Two of these carry a 24 kg spraying drone, one in front and one at the rear, from the frame down to a skid on each side. Datum for one: ground level, midway between the skids; x across, z up.

- Frame clamps, 12 mm wide and bored 12 mm, hold it level at x ±85, z 498.
- Skid sockets are bored 12.3 mm. Their axes start from the skid's at (±248, 11) and lean inward by 9°; their floors lie 8.5 mm from the skid's axis.
- Crossbar collars, bored 12 mm, grip each side at about z 168.
- A tank between the sides reaches x ±148 and z 482.
- Landing load: 236 N upward at each foot. It should spring back.
- Wet with spray and rinsed daily.
- 200 a year are needed.

One continuous tube, bent twice, gives both legs and the level top with no joint at the corners. The clamps set its outside at 12 mm.

The worst bending is at the clamp's edge, 157 mm inward of the skid's axis: 236 N x 157 mm = 37.1 N m. A 2 mm wall has a section modulus of 136 mm³, so the stress is 272 MPa, just under the yield of 6061-T6 at about 275. The crossbars relieve it further. A 1 mm wall would reach 420 MPa and stay bent.

Both bends have a 50 mm radius, about four times the tube's diameter, and turn by 81°, which gives the 9° splay. They clear the tank's upper edge by over 4 mm. The tube is anodised against the spray.

The model, in FreeCAD:

```python
"""Leg hoop."""

import math
import FreeCAD as App
import Part
from FreeCAD import Vector

SKID_X = 248
GEAR_D = 12
HOOP_WALL = 2
SLEEVE_OD = 22
SKID_Z = SLEEVE_OD / 2
HOOP_Z = 498
HOOP_BEND = 50
SPLAY = 9
LEG_GAP = 8.5


def leg_x(z):
    """How far out a leg's axis lies at that height."""
    return SKID_X - (z - SKID_Z) * math.tan(math.radians(SPLAY))


foot = SKID_Z + LEG_GAP * math.cos(math.radians(SPLAY))


def hoop_path():
    bend_x = leg_x(HOOP_Z) - HOOP_BEND * math.tan(math.radians((90 - SPLAY) / 2))
    bend_z = HOOP_Z - HOOP_BEND

    # start, middle and end of the bend on the +x side
    right = []
    for angle in (SPLAY, (SPLAY + 90) / 2, 90):
        a = math.radians(angle)
        right.append(Vector(bend_x + HOOP_BEND * math.cos(a), 0, bend_z + HOOP_BEND * math.sin(a)))
    left = [Vector(-p.x, 0, p.z) for p in reversed(right)]

    return Part.Wire([
        Part.LineSegment(Vector(leg_x(foot), 0, foot), right[0]).toShape(),
        Part.Arc(*right).toShape(),
        Part.LineSegment(right[2], left[0]).toShape(),
        Part.Arc(*left).toShape(),
        Part.LineSegment(left[2], Vector(-leg_x(foot), 0, foot)).toShape(),
    ])


path = hoop_path()


def sweep_circle(radius):
    """Solid round bar of that radius along the hoop's path."""
    start = Vector(leg_x(foot), 0, foot)
    direction = Vector(-math.sin(math.radians(SPLAY)), 0, math.cos(math.radians(SPLAY)))
    profile = Part.Wire([Part.Circle(start, direction, radius).toShape()])
    return path.makePipeShell([profile], True, False)


hoop = sweep_circle(GEAR_D / 2).cut(sweep_circle(GEAR_D / 2 - HOOP_WALL))

result = hoop
Part.show(result)
```
